- Joins two gas muscles on a wearer's back to the one strap that runs down to his legs, and lies on the small of the back over a pad.
- Datum: midway between the muscles' stems where they are seated.
- Stems: 12 mm, at 19 mm to each side, leaning outward by 8 degrees. Each has a 26 mm seat ring and a 4 mm dowel 9 mm toward the middle. An air block, 68 wide, 20 deep and up to 22.3 high, is clamped under the seat.
- The back below slopes 10 degrees from the muscles' plane, toward the body.
- Straps 1.5 mm thick: 38 wide, straight down the middle; 45 wide to each side, rising 12 degrees, 200 N each.
- A tilt sensor, 36 x 18 mm, with M3 holes 28 mm apart, lies flat on the outer face.
- Load: 1,600 N from stems to middle strap.
- Sweat and wipes. 200 a year.

Seat and back stand at 100 degrees to each other, so one sheet, bent by 80 degrees, does both jobs. The shelf is 68 mm wide and holds both seat rings. Its 13.5 mm holes let the leaning stems through, and notches take the dowels.

The pull acts 18 mm from the plate, which gives 1,600 x 18 / (68 x 2.5²/6) = 410 MPa at the bend. 304 yields at 215 MPa and would have to be at least 3.5 mm thick. 420 stainless at 2.5 mm, hardened to 46 HRC after bending, yields near 1,250 MPa.

The middle strap goes round a 6 mm bar under a 40 x 5 mm slot. Even with free ends the bar sees 1,600 x 40/8 / (2.5 x 6²/6) = 530 MPa. The slot's corners have 2 mm radii against cracks. Side slots of 47 x 5 mm lean 12 degrees, so that the straps pull square to them, and ears beside the shelf close their upper ends.

The sensor's holes are countersunk from the wearer's side. Tumbling keeps the edges from cutting the webbing.

CAD program (FreeCAD, mm):

```python
"""Waist plate. Origin: on the wearer's side of the plate, at mid-width, where the bend begins; x to his right, y up the plate, z away from him.
The brief's datum, midway between the stems and in the middle of the shelf's thickness, is at (0, 7.4, 18.4)."""

import math
import FreeCAD as App
import Part
from FreeCAD import Vector

FOOT_X = 19
PIN = (4, 12)
PIN_AT = 9
PIN_PLAY = 0.1
PLATE_T, WAIST_R = 2.5, 4
WAIST_PLATE, SHELF, SHELF_BEND, SHELF_N = (110, 51, 13), (68, 28.5), 80, 13  # width, below and above the bend; shelf's width and reach
SHELF_HOLE, RELIEF = 13.5, 2
BAR, SLOT = 6, 5  # widths of the bar beside a webbing slot, and of the slot
YOKE_SLOT_R = 2  # the corners of the slot that takes the whole pull
WAIST_SLOT_Y, EAR_LEAN = -18, 12
TILT_Y = -24
TILT_HOLES = 28
SUNK_HEAD = (6.72, 1.86)  # ISO 10642 M3: the sensor's screws lie flush on the wearer's side
WEB = 38
WAIST_WEB = 45
SIDES = (1, -1)  # right, left

X, Z = Vector(1, 0, 0), Vector(0, 0, 1)


def tan(angle):
    return math.tan(math.radians(angle))


def upright(shape):
    """The edges that run through the sheet's thickness."""
    return [e for e in shape.Edges if abs(e.CenterOfMass.z - PLATE_T / 2) < 0.01]


def round_ended(points, via):
    """A sheet whose outline runs along the points and closes with an arc through via."""
    points = [Vector(x, y, 0) for x, y in points]
    arc = Part.Arc(points[-1], Vector(via[0], via[1], 0), points[0]).toShape()
    wire = Part.Wire(Part.makePolygon(points).Edges + [arc])
    return Part.Face(wire).extrude(Z * PLATE_T)


def both_sides(half):
    return half.fuse(half.mirror(Vector(0, 0, 0), X)).removeSplitter()


TILT_SPOTS = [(side * TILT_HOLES / 2, TILT_Y) for side in SIDES]


def web_slot(width, corner=1):
    """A slot for webbing, behind the bar that the webbing goes round."""
    slot = Part.makeBox(SLOT, width + 2, PLATE_T, Vector(-SLOT, -(width + 2) / 2, 0))
    return slot.makeFillet(corner, upright(slot))


def waist_edge(y):
    return WAIST_PLATE[0] / 2 + 0.5 - (y - WAIST_SLOT_Y) * tan(EAR_LEAN)


def waist_plate():
    """The flat plate, up to the bend."""
    width, below, above = WAIST_PLATE
    inner, outer = SHELF[0] / 2, SHELF[0] / 2 + RELIEF
    half = round_ended([(inner, -RELIEF / 2), (inner, 0), (0, 0), (0, -below), (waist_edge(-below), -below),
                        (waist_edge(above), above), (outer, above), (outer, -RELIEF / 2)],
                       (inner + RELIEF / 2, -RELIEF))
    half = half.makeFillet(5, [e for e in upright(half) if e.CenterOfMass.x > outer + 1])
    slot = web_slot(WAIST_WEB)
    slot.Placement = App.Placement(Vector(width / 2 - BAR, WAIST_SLOT_Y, 0), App.Rotation(Z, EAR_LEAN))
    yoke_slot = web_slot(WEB, YOKE_SLOT_R)
    yoke_slot.Placement = App.Placement(Vector(0, BAR - below, 0), App.Rotation(Z, -90))
    return both_sides(half.cut(slot)).cut(yoke_slot)


def waist_shelf():
    """The shelf, still flat, with y from the end of the bend."""
    half = Part.makeBox(SHELF[0] / 2, SHELF[1], PLATE_T)
    half = half.makeFillet(5, [e for e in upright(half) if e.CenterOfMass.x > 1 and e.CenterOfMass.y > 1])
    hole = Part.makeCylinder(SHELF_HOLE / 2, PLATE_T, Vector(FOOT_X, SHELF_N, 0))
    pin_x, pin_r = FOOT_X - PIN_AT - 0.8, PIN[0] / 2 + PIN_PLAY
    pin_slot = round_ended([(pin_x, SHELF_N - pin_r), (FOOT_X, SHELF_N - pin_r), (FOOT_X, SHELF_N + pin_r), (pin_x, SHELF_N + pin_r)],
                           (pin_x - pin_r, SHELF_N))
    return both_sides(half.cut(hole).cut(pin_slot))


bend_centre = Vector(0, 0, PLATE_T + WAIST_R)
x = SHELF[0] / 2
root = Part.Face(Part.makePolygon([Vector(-x, 0, 0), Vector(x, 0, 0), Vector(x, 0, PLATE_T), Vector(-x, 0, PLATE_T), Vector(-x, 0, 0)]))
bend = root.revolve(bend_centre, X, SHELF_BEND)
shelf = waist_shelf()
shelf.rotate(bend_centre, X, SHELF_BEND)
plate = waist_plate().fuse(bend).fuse(shelf).removeSplitter()

hole_r, head_r = 3.4 / 2, SUNK_HEAD[0] / 2
for x, y in TILT_SPOTS:
    plate = plate.cut(Part.makeCylinder(hole_r, PLATE_T, Vector(x, y, 0)))
    plate = plate.cut(Part.makeCone(head_r, hole_r, head_r - hole_r, Vector(x, y, 0)))

result = plate
Part.show(result)
```
